In each motor of a quadcopter one fixed piece carries the shaft's bearings inside and the windings outside; we need 800 a year. Heights count from the face of the motor's housing that it stands on. The housing has a 28 mm bore and four M4 screws on a 36 mm circle, which reach 4.5 mm above the face. Two bearings of 24 mm outside diameter and 6 mm width sit at −3 to 3 and 16 to 22 mm. The stator has a 30 mm bore, rests at 5 mm and is 15 mm high; outside a 45 mm circle its windings hang down to 2.5 mm. Full thrust pulls the lower bearing up with 99 N, torque peaks at 3.7 N m, and the air gap needs all seats in line.

Alignment decides the process. Both bearing seats and the stator's seat are turned in one chucking, so they share an axis; the foot follows in a second. 6061-T6 is light and leads heat from the windings down into the housing.

The bearings press into 23.985 mm seats. Between them the bore narrows to 21 mm, and that 1.5 mm ledge takes the thrust from the lower bearing. The wall is 3 mm at the upper seat. At the lower end half the bearing's width sits inside the 27.95 mm spigot that centres the piece in the housing, which leaves 2 mm of wall and saves height.

The flange is 5 mm thick, so the M4 screws get 4.5 mm of thread and end 0.5 mm below the stator. Its 44 mm diameter just passes inside the windings. The stator's seat is 29.94 mm, a gap for adhesive.

The part in CadQuery (millimetres):

```python
"""Bearing tube. The face of the housing, from which the brief counts heights, lies at z = 12."""

import cadquery as cq

POD_TOP = 12
POD_PILOT_D = 28
MOTOR_PCD = 36
BEARING_D = 24
BEARING_W = 6
BEARING_ZS = (9, 28)
BEARING_SEAT = BEARING_D - 0.015
STATOR_BORE = 30
STATOR_Z = 17
TOWER_TOP, TOWER_FLANGE_D, TOWER_WAIST_D = BEARING_ZS[1] + BEARING_W, 44, 21
TOWER_OUTSIDE = [(POD_PILOT_D - 0.85, BEARING_ZS[0]), (POD_PILOT_D - 0.05, BEARING_ZS[0] + 0.4), (POD_PILOT_D - 0.05, POD_TOP), (TOWER_FLANGE_D, POD_TOP), (TOWER_FLANGE_D, STATOR_Z),
                 (STATOR_BORE - 0.06, STATOR_Z), (STATOR_BORE - 0.06, TOWER_TOP - 0.6), (STATOR_BORE - 1.26, TOWER_TOP)]
TOWER_INSIDE = [(BEARING_SEAT + 0.6, BEARING_ZS[0]), (BEARING_SEAT, BEARING_ZS[0] + 0.3), (BEARING_SEAT, BEARING_ZS[0] + BEARING_W), (TOWER_WAIST_D, BEARING_ZS[0] + BEARING_W),
                (TOWER_WAIST_D, BEARING_ZS[1]), (BEARING_SEAT, BEARING_ZS[1]), (BEARING_SEAT, TOWER_TOP - 0.3), (BEARING_SEAT + 0.6, TOWER_TOP)]


def turned(outline):
    """Revolves an outline of (diameter, place along the axis)."""
    return cq.Workplane("XZ").polyline([(d / 2, s) for d, s in outline]).close().revolve(360, (0, 0, 0), (0, 1, 0))


holes = (
    cq.Workplane("XY", origin=(0, 0, POD_TOP))
    .polarArray(MOTOR_PCD / 2, 45, 360, 4)
    .circle(4 / 2)
    .extrude(STATOR_Z - POD_TOP)
)

result = turned(TOWER_OUTSIDE + TOWER_INSIDE[::-1]).cut(holes)
```
